When a picking jaw closes on a strawberry's stem, this piece, fixed under the jaw, keeps the berry from swinging out; a mirrored one on the opposite jaw completes the cup. Datum is the jaw's pivot and underside. The stem hangs 12 mm sideways and 61 mm forward. Berries are up to 45 mm across, 50 mm long and 50 g, hang 6 to 19 mm below the stem pad, and must enter from the front and not be squeezed. The jaw's bar spans -1 to 9.5 mm sideways, with two 2.4 mm holes at 4.5 mm, 30 and 40 mm forward. A soft stem pad, 3 mm thick, lies against the bar from 46 to 72 mm forward and needs locating by its two 5.2 mm holes, at 4.5 mm, 52 and 66 mm forward. The cutter's housing reaches 16 mm forward. The piece meets fruit juice and water. Ten a year.

A curved cage in tens a year would not repay a mould, and its hollow shape suits sintered PA12, which needs no supports.

Five ribs, 3 mm thick, curve down round the stem's axis. At their widest they leave a 26 mm inner radius, so the closed pair gives 52 mm to a 45 mm berry. They end 66 mm down, 6 mm above the tip of the lowest berry, and curve in to 19.5 mm radius there, so a large berry cannot drop straight through. Gaps of about 4 mm let water out. Bands 6 mm high or more tie the ribs together at top and bottom.

The cage reaches 78 degrees toward the pivot but only 38 degrees forward, which leaves the front open for the berry.

A block 7 mm high meets the bar behind the pad and takes two tapping screws. In front of it, a 4 mm plate runs under the pad, 2 mm above the highest berry, and two 5 mm pegs hold the pad by its holes.

CAD program (build123d, mm):

```python
"""Idle fan finger."""

from types import SimpleNamespace as Sizes
from build123d import *

X, Y, Z = Vector(1, 0, 0), Vector(0, 1, 0), Vector(0, 0, 1)
CUT = Mode.SUBTRACT
GEAR = Sizes(module=1, teeth=24, width=6, backlash=0.05, bore=6, pins=13, pin=2, screw=2.5)
PIVOT_X = GEAR.module * GEAR.teeth / 2
JAW = Sizes(t=4, root=10, length=72, inner=-9.5, outer=1, screw_x=-4.5, screws=(52, 66), fan_screws=(30, 40), stem=61, open=6, most=11)
OVERLAP = 0.9  # of each blade past the middle when shut; backlash and bearings take 0.3 of the pair's 1.8
BLADE = Sizes(t=0.9, y=(46, 72), edge=-PIVOT_X - OVERLAP, angle=17, shim=1)
PAD = Sizes(t=3, edge=-PIVOT_X - 0.5, nose=16, hole=5.2)
FAN = Sizes(r=29, neck=(10, 17), waist=36, tip=21, depth=66, t=3, ribs=(-70, -45, -20, 5, 30), rib=16, plate=4, heel=26)


def at(x=0, y=0, z=0, up=Z, along=None):
    """A place whose z axis points along up; a screw there has its head on that side."""
    if along is None:
        along = Y if abs(up.X) > 0.9 else X
    return Location(Plane((x, y, z), along, up))


def block(xs, ys, zs, mode=Mode.ADD, r=0):
    """A box between the given faces, with upright corners of radius r."""
    with BuildSketch(Plane.XY.offset(min(zs))) as plan:
        with Locations((sum(xs) / 2, sum(ys) / 2)):
            if r:
                RectangleRounded(abs(xs[1] - xs[0]), abs(ys[1] - ys[0]), r)
            else:
                Rectangle(abs(xs[1] - xs[0]), abs(ys[1] - ys[0]))
    extrude(plan.sketch, abs(zs[1] - zs[0]), mode=mode)


def rods(places, d, zs, mode=Mode.ADD):
    """A cylinder along the z axis of each place."""
    with Locations(*[place * Pos(0, 0, sum(zs) / 2) for place in places]):
        Cylinder(d / 2, abs(zs[1] - zs[0]), mode=mode)


def holes(places, d, depth):
    rods(places, d, (-depth, 0), CUT)


def blade_screws(z, hand=1):
    return [at(hand * JAW.screw_x, y, z) for y in JAW.screws]


def fan_screws(z, hand=1):
    return [at(hand * JAW.screw_x, y, z) for y in JAW.fan_screws]


hand = -1

f, top = FAN, -PAD.t - FAN.plate
stem = Pos(-PIVOT_X, JAW.stem)
with BuildSketch(Plane.XZ) as rib:
    with BuildLine():
        outer = ThreePointArc((f.neck[1], top + 1), (f.r, -f.waist), (f.tip, -f.depth))
        inner = ThreePointArc((f.neck[0], top + 1), (f.r - f.t, -f.waist), (f.tip - f.t / 2, f.t - f.depth))
        for end in (0, 1):
            Line(outer @ end, inner @ end)
    make_face()
ties = rib.sketch - Plane.XZ * Pos(0, (top - f.depth) / 2) * Rectangle(4 * f.r, f.depth + top - 12)
with BuildPart() as fan:
    block((JAW.inner, JAW.outer + 2), (f.heel, BLADE.y[1] + 2), (top, -PAD.t), r=2)
    block((JAW.inner, JAW.outer), (f.heel, BLADE.y[0] - 1), (top, 0), r=2)
    rods(blade_screws(0), PAD.hole - 0.2, (-PAD.t, -0.3))
    for angle in f.ribs:
        revolve(stem * Rot(0, 0, angle - f.rib / 2) * rib.sketch, Axis(stem.position, Z), f.rib)
    revolve((stem * Rot(0, 0, f.ribs[0]) * ties).faces(), Axis(stem.position, Z), f.ribs[-1] - f.ribs[0])
    holes(fan_screws(0), 1.7, -top)
    if hand < 0:
        mirror(about=Plane.YZ, mode=Mode.REPLACE)

result = fan.part
```
